This panel, one of 300 a year, closes the connector box behind a robot arm's base and carries its connections, in coolant mist. Places are in mm from the panel's centre, x right and y up, seen from outside. The box's opening is 291 x 102; its rim has M4 threads at (±153, ±59) and (±35, ±59), under a rubber gasket. Two hooded connectors sit at (-126, 4) and (-62, 4), each with a 35 x 66 passage and four M4 screws on 32 x 83; cables 19 and 16 mm thick hang from them. M12 x 1 fittings go at (88, 43) and (24, -4), M16 x 1 sockets at (42, -32) and (114, 14), an M20 x 1 battery holder at (44, 34), an M6 earth screw at (-8, 12), an M4 screen screw at (3, 47), and four M3 spacers at (102 ± 31, -27 ± 16).

The panel must seal a wide opening, bear the pull of two heavy cables and hold seven kinds of fitting. It is a flat plate of S235, 334 x 140 mm, which covers the opening by about 20 mm all round.

Its thickness of 4.76 mm comes from the threads. Every fitting screws straight into the plate; the only nut behind it clamps the earth lead. An M20 x 1 or M6 thread gets 4.8 turns, an M4 thread 6.8.

The laser cuts the outline and the two connector windows, between which 29 mm of plate remains. The round holes are drilled and tapped in a jig. Eight plain 4.5 mm holes take the fixing screws, at most 118 mm apart, so that the plate presses the gasket along its whole length. Zinc plating protects the steel and still conducts at the earth screw.

The model, in CadQuery:

```python
"""Connector panel."""

import cadquery as cq


def grid(us, vs):
    return [(u, v) for u in us for v in vs]


def corners(width, height, about=(0, 0)):
    """The four corners of a rectangle, anticlockwise."""
    return [(about[0] + u * width / 2, about[1] + v * height / 2) for u, v in ((1, -1), (1, 1), (-1, 1), (-1, -1))]


CLEAR = {3: 3.4, 4: 4.5, 5: 5.5, 6: 6.6, 8: 9, 10: 11, 16: 18}  # ISO 273 medium, except M16, for which it gives 17.5
PANEL_SIZE = (334, 140)
PANEL_THICK = 4.76
PANEL_BOLTS = grid((-153, -35, 35, 153), (-59, 59))
HOODS = [(-126, 4), (-62, 4)]
HOOD_WINDOW = (35, 66)
HOOD_BOLTS = corners(32, 83)
AIR_PORT, AIR_THREAD = (88, 43), 12
SOCKETS, SOCKET_THREAD = [(42, -32), (114, 14)], 16
EARTH, GREASE_PORT = (-8, 12), (24, -4)
BOARD_AT = (102, -27)
BOARD_BOLTS = corners(62, 32)
BATTERY_AT = (44, 34)
HOLDER_THREAD = 20
BOARD_POSTS = [(BOARD_AT[0] + x, BOARD_AT[1] + y) for x, y in BOARD_BOLTS]
PANEL_M4 = [(u + x, v + y) for u, v in HOODS for x, y in HOOD_BOLTS]
PANEL_SCREEN = (3, 47)  # a screw to earth a cable's screen


def panel_blank():
    windows = (
        cq.Workplane("XY")
        .pushPoints(HOODS)
        .rect(*HOOD_WINDOW)
        .extrude(PANEL_THICK)
        .edges("|Z")
        .fillet(2)
    )
    return (
        cq.Workplane("XY")
        .rect(*PANEL_SIZE)
        .extrude(PANEL_THICK)
        .edges("|Z")
        .fillet(6)
        .cut(windows)
    )


result = (
    panel_blank()
    .faces(">Z")
    .workplane(origin=(0, 0, 0))
    .pushPoints(PANEL_BOLTS)
    .hole(CLEAR[4])
    .pushPoints(PANEL_M4 + [PANEL_SCREEN])
    .hole(4)
    .pushPoints(BOARD_POSTS)
    .hole(3)
    .pushPoints([EARTH])
    .hole(6)
    .pushPoints([AIR_PORT, GREASE_PORT])
    .hole(AIR_THREAD)
    .pushPoints(SOCKETS)
    .hole(SOCKET_THREAD)
    .pushPoints([BATTERY_AT])
    .hole(HOLDER_THREAD)
)
```
